A badge reel needs a spring that winds its cord back in. The spring works between a fixed post and a spool that turns round it.

Requirements, measured from the common axis:
- Post: 6 mm across, with a slot 1 mm wide centred 1.3 mm off the axis. The slot is open on one side and ends 1 mm beyond the axis on the other. Its lip has a 0.3 mm radius.
- Spool: room 20 mm across and 5 mm deep, with another 0.4 mm free above it. Its wall has a 10° gap beside a finger 1 mm thick with a round end, and a 20° relief outside the finger.
- Torque: at least 5 N mm at rest, so that a 20 g badge is lifted after friction. Aim for no more than 10 N mm after a further 8.6 turns, because the hand feels it.
- At least one turn must remain after that, so the ends never take a snatch.
- Sweat and damp may get in.
- 500,000 a year, 10,000 pulls each.

A flat torque over 8.6 turns needs a long, thin strip, and the damp asks for stainless. I use hard 301 strip, 0.1 × 5 mm and 1.05 m long; the width fills the spool's depth.

The rate is 2π × 192,000 × (5 × 0.1³ / 12) / 1,048 = 0.48 N mm a turn. From 6.2 N mm at rest the torque climbs to 10.4 N mm, which is 4% over the aim. Stress then is 1,250 MPa, 66% of the strip's 1,900 MPa.

At rest the strip lies in 23 turns: one leads out from the post and 22 fill the room at 0.23 mm pitch. Packed on the post it would make 35, so about 3.5 remain at full pull.

Both ends are plain bends, with no rivet or hole to crack. The inner end lies straight in the slot and turns back round its lip. The outer end hooks round the finger, with a 16° tail in the relief. Both hooks have 0.5 mm inside radius, five strip thicknesses.

The part in FreeCAD (millimetres):

```python
"""Spiral spring."""

import FreeCAD as App
import Part
from FreeCAD import Vector
from math import copysign, cos, radians, sin

SLOT_END = 1
BARREL_D = 20
SPRING_LEAD = 55  # degrees from the post's slot to the start of the coils, and to the spool's gap
STRIP_T = 0.1
STRIP_W = 5
COIL_IN, COIL_OUT, COIL_TURNS, COIL_PITCH = 3.1, (BARREL_D - STRIP_T) / 2, 22, 0.23
HOOK_R = 0.55
HOOK_TAIL = 16
COIL_PACK = COIL_OUT - COIL_TURNS * COIL_PITCH
COILS = [COIL_IN, (COIL_IN + COIL_PACK) / 2]  # the radius of each half turn: one round the post, one outward, then the pack
COILS += [COIL_PACK + COIL_PITCH * (k + 0.5) / 2 for k in range(2 * COIL_TURNS)]
SPRING_START = (-SLOT_END / 2, (COIL_IN - HOOK_R) * sin(radians(SPRING_LEAD)) - HOOK_R)
SPRING_PATH = [SLOT_END / 2 + (COIL_IN - HOOK_R) * cos(radians(SPRING_LEAD)), (90 + SPRING_LEAD, HOOK_R),
               *[(180, r) for r in COILS], (-180, HOOK_R), (-HOOK_TAIL, COIL_OUT + 2 * HOOK_R)]


def strip_side(start, path, offset):
    """Points beside a line of straights (length) and bends (degrees to the left, radius):
    the start, the end of each straight, and the middle and end of each bend."""
    (x, y), way = start, 0
    z = -STRIP_W / 2
    points = [Vector(x, y + offset, z)]
    for step in path:
        if isinstance(step, tuple):
            turn, radius = radians(step[0]), copysign(step[1], step[0])
            for _ in range(2):
                after = way + turn / 2
                x += radius * (sin(after) - sin(way))
                y -= radius * (cos(after) - cos(way))
                way = after
                points.append(Vector(x - offset * sin(way), y + offset * cos(way), z))
        else:
            x += step * cos(way)
            y += step * sin(way)
            points.append(Vector(x - offset * sin(way), y + offset * cos(way), z))
    return points


right = strip_side(SPRING_START, SPRING_PATH, -STRIP_T / 2)
left = strip_side(SPRING_START, SPRING_PATH, STRIP_T / 2)[::-1]

# out along one side of the strip, and back along the other
outline = [Part.LineSegment(right[0], right[1])]
for start, middle, end in zip(right[1::2], right[2::2], right[3::2]):
    outline.append(Part.Arc(start, middle, end))
outline.append(Part.LineSegment(right[-1], left[0]))
for start, middle, end in zip(left[0::2], left[1::2], left[2::2]):
    outline.append(Part.Arc(start, middle, end))
outline.append(Part.LineSegment(left[-2], left[-1]))
outline.append(Part.LineSegment(left[-1], right[0]))
wire = Part.Wire([curve.toShape() for curve in outline])
spring = Part.Face(wire).extrude(Vector(0, 0, STRIP_W))

result = spring
Part.show(result)
```
